Design the chassis plate of a 1 kg indoor teaching robot, 200 a year. Measured from the middle of the axle line, y to the rear, the motor mount hangs on two M4 screws at (±57.15, −6.35). A rear support takes one M3 at (0, 190.5), under a USB hub that lies on the plate. The main switch takes two M3 at (−44.45, −19.05) and (−19.05, −19.05), under a servo 2 mm above the plate. Controller holes are M3, 114.3 × 76.2 mm about (0, 82.55); two more boards need M3 at (63.5, 130), (63.5, 167) and (13.4, 134). A battery 104 mm long and 34 wide lies crosswise underneath at y 69.85, in two 12 mm straps. Accessories and the remaining brackets use M3 holes at 12.7 mm pitch. The tyres' inner faces run at x ±81.75, and the rear support stands 190.5 mm behind the axle.

Over 200 holes in a flat plate point to laser cutting, here from 5052 aluminium, powder-coated. At 150 mm wide it clears each tyre by 6.75 mm and holds twelve columns of the grid; the length is 250 mm.

The controller's holes fall on the grid. The other two boards, the support and the strap slots get their own openings between its holes. Each slot is 13 × 2.6 mm for a 12 mm strap.

Screw heads under the hub and the servo must be flush, so those three holes are countersunk. An M3 countersunk head is 1.9 mm deep, which sets the sheet at 2 mm. That is stiff enough: 5 N in the middle of the 190.5 mm span sags it by under 0.2 mm, even across a row of holes.

The nose is rounded, and a tapered slot 81 × 13 mm lies over the motor mount.

The model, in CadQuery:

```python
"""Deck."""

import cadquery as cq

M3_HOLE = 3.4
M4_HOLE = 4.5
SINK_D = 6.72  # ISO 10642 M3
GRID = 12.7
COLUMNS = [(i - 5.5) * GRID for i in range(12)]
ROWS = [(j - 1.5) * GRID for j in range(19)]
DECK_W = 150
DECK_T = 2
DECK_REAR, SHOULDER_Y, SHOULDER_R, NOSE_DEPTH = 215.5, -12, 26, 22.5
GRID_FIRST_ROW = 2  # the rows ahead of it are cut short by the nose and the slot
WINDOW = [(40.5, 1.5), (40.5, -2.5), (33, -11.5)]  # right half of the slot over the motor mount
MOUNT_SCREWS = [(COLUMNS[1], ROWS[1]), (COLUMNS[10], ROWS[1])]
POST_AT = (0, 190.5)
BATTERY_Y = 5.5 * GRID
STRAP_XS = (-2 * GRID, 2 * GRID)
STRAP_SLOT, STRAP_SPAN = (13, 2.6), 3 * GRID
SWITCH_AT = (COLUMNS[3], ROWS[0])
SWITCH_PITCH = 2 * GRID
SWITCH_HOLES = [(SWITCH_AT[0] + side * SWITCH_PITCH / 2, SWITCH_AT[1]) for side in (-1, 1)]
SUNK_HOLES = [POST_AT, *SWITCH_HOLES]  # under the hub and the pan servo
CONTROLLER, CONTROLLER_AT = (122, 84), (0, 6.5 * GRID)
REGULATOR_AT = (56, 148.5)
REGULATOR_HOLES = [(7.5, -18.5), (7.5, 18.5)]
SERVO_BOARD = (23, 22)
PMOD_PITCH = 22.86
PMODS = [((i - 1.5) * PMOD_PITCH, CONTROLLER[1] / 2, 180) for i in range(4)] + [(CONTROLLER[0] / 2 + 1, 6.5, 90), (-CONTROLLER[0] / 2 - 1, 22, -90)]
SERVO_BOARD_AT = (PMODS[2][0], CONTROLLER_AT[1] + CONTROLLER[1] / 2 + 2.5 + SERVO_BOARD[1] / 2)
SERVO_BOARD_HOLES = [(2, -4)]


def deck_plate():
    """The outline with every opening but the full rows of the grid."""
    half = DECK_W / 2
    front_holes = [(x, ROWS[0]) for x in (COLUMNS[3], *COLUMNS[5:-2])]
    front_holes += [(COLUMNS[2], ROWS[1]), (COLUMNS[-3], ROWS[1])]
    board_holes = [(SERVO_BOARD_AT[0] + x, SERVO_BOARD_AT[1] + y) for x, y in SERVO_BOARD_HOLES]
    board_holes += [(REGULATOR_AT[0] + x, REGULATOR_AT[1] + y) for x, y in REGULATOR_HOLES]
    strap_slots = [(x, BATTERY_Y + side * STRAP_SPAN / 2) for x in STRAP_XS for side in (-1, 1)]
    return (
        cq.Workplane("XY")
        .moveTo(half, SHOULDER_Y)
        .lineTo(half, DECK_REAR)
        .lineTo(-half, DECK_REAR)
        .lineTo(-half, SHOULDER_Y)
        .threePointArc((0, SHOULDER_Y - NOSE_DEPTH), (half, SHOULDER_Y))
        .close()
        .extrude(DECK_T)
        .edges("|Z").edges("<Y").fillet(SHOULDER_R)
        .edges("|Z").edges(">Y").fillet(1.5)
        .faces(">Z").workplane(origin=(0, 0, 0))
        .polyline([(-x, y) for x, y in WINDOW] + WINDOW[::-1]).close().cutThruAll()
        .pushPoints(front_holes + board_holes).hole(M3_HOLE)
        .pushPoints(MOUNT_SCREWS).hole(M4_HOLE)
        .pushPoints(strap_slots).rect(*STRAP_SLOT).cutThruAll()
    )


result = (
    deck_plate()
    .faces(">Z").workplane(origin=(0, 0, 0))
    .pushPoints([(x, y) for x in COLUMNS for y in ROWS[GRID_FIRST_ROW:]])
    .hole(M3_HOLE)
    .pushPoints(SUNK_HOLES)
    .cskHole(M3_HOLE, SINK_D, 90)
)
```
